In a label printer the ink ribbon slides around fixed bars on its way past the print head. Each bar stands out from one upright plate and is free at its other end, so that the operator can thread the ribbon from the side.

Requirements:
- The plate is 10 mm thick, with a 6.6 mm hole at each bar.
- The ribbon is 154 mm wide and runs 47 to 201 mm from the plate.
- Ribbon pull is up to 12 N, and it may wrap half around the bar.
- The ribbon slides all day and must not wear or scratch the surface.
- A clear guard's inner face lies 248 mm from the plate.
- One of the two bars also stops the opened print head, 28 to 34 mm from the plate.
- 120 bars a year.

A half wrap doubles the pull to about 25 N, centred 124 mm out. On a 16 mm aluminium bar that gives 3.1 N m and 8 MPa, and the end moves about 0.15 mm. That is little enough for the ribbon to run straight, so a roller with bearings would add cost for no need.

I cut the bar from 6061 round stock, face it to 215 mm and leave the drawn diameter as it is. It passes the ribbon's outer edge by 14 mm and stays 33 mm clear of the guard.

The bar is left bare. A sliding ribbon may wear it, so that is to be tested; hard anodising is the first remedy. Both ends have a 0.4 mm chamfer.

Only the foot is tapped, M6 and 14 mm deep, for one screw through the plate. The free end needs no support, and staying plain it lets the ribbon slip over.

The part in build123d (millimetres):

```python
"""Ribbon bar."""

import math
from build123d import *

Z = Vector(0, 0, 1)


def polar(radius, angle, centre=(0, 0)):
    return centre[0] + radius * math.cos(math.radians(angle)), centre[1] + radius * math.sin(math.radians(angle))


def bearing_to(a, b):
    """The direction from a to b, in degrees."""
    return math.degrees(math.atan2(b[1] - a[1], b[0] - a[0]))


PIPE = 9.73  # G1/8, ISO 228
PITCH = {3: 0.5, 4: 0.7, 5: 0.8, 6: 1, 8: 1.25, 10: 1.5, PIPE: 0.907}
CORE = {3: 2.5, 4: 3.3, 5: 4.2, 6: 5, 8: 6.8, 10: 8.5, PIPE: 8.8}
RIBBON_BAR_D = 16
RIBBON_BAR_L = 215


def outline(points, plane=Plane.XY):
    """A polygon; a third number rounds that corner."""
    with BuildSketch(plane) as sketch:
        area = sum(a[0] * b[1] - b[0] * a[1] for a, b in zip(points, points[1:] + points[:1]))
        Polygon(*[p[:2] for p in (points if area > 0 else points[::-1])], align=None)
        for p in points:
            if len(p) > 2 and p[2]:
                fillet(sketch.vertices().sort_by_distance((p[0], p[1], 0))[0], p[2])
    return sketch.sketch


def boss(d, points, way, length, mode=Mode.ADD):
    with Locations(*[Plane(origin=p, z_dir=way).location for p in points]):
        Cylinder(d / 2, length, align=(Align.CENTER, Align.CENTER, Align.MIN), mode=mode)


def drill(d, points, way, depth):
    boss(d, points, way, depth, Mode.SUBTRACT)


def tap(d, points, way, depth):
    """A blind thread, with its core hole three pitches deeper."""
    drill(d, points, way, depth)
    drill(CORE[d], points, way, depth + 3 * PITCH[d])


def turned(steps, mode=Mode.ADD):
    """A body of revolution about z from (diameter, z) round its section; a third number breaks that corner."""
    points = []
    for k, (d, z, *edge) in enumerate(steps):
        near = [steps[k - 1], steps[(k + 1) % len(steps)]]
        points += [polar(edge[0], bearing_to((d / 2, z), (n[0] / 2, n[1])), (d / 2, z)) for n in near] if edge else [(d / 2, z)]
    revolve(outline(points, Plane.XZ), Axis.Z, mode=mode)


d = RIBBON_BAR_D
length = RIBBON_BAR_L
thread = 6
both = False

with BuildPart() as bar:
    turned([(0, 0), (d, 0, 0.4), (d, length, 0.4), (0, length)])
    tap(thread, [(0, 0, 0)], Z, 2 * thread + 2)
    if both:
        tap(thread, [(0, 0, length)], -Z, 2 * thread + 2)

result = bar.part
```
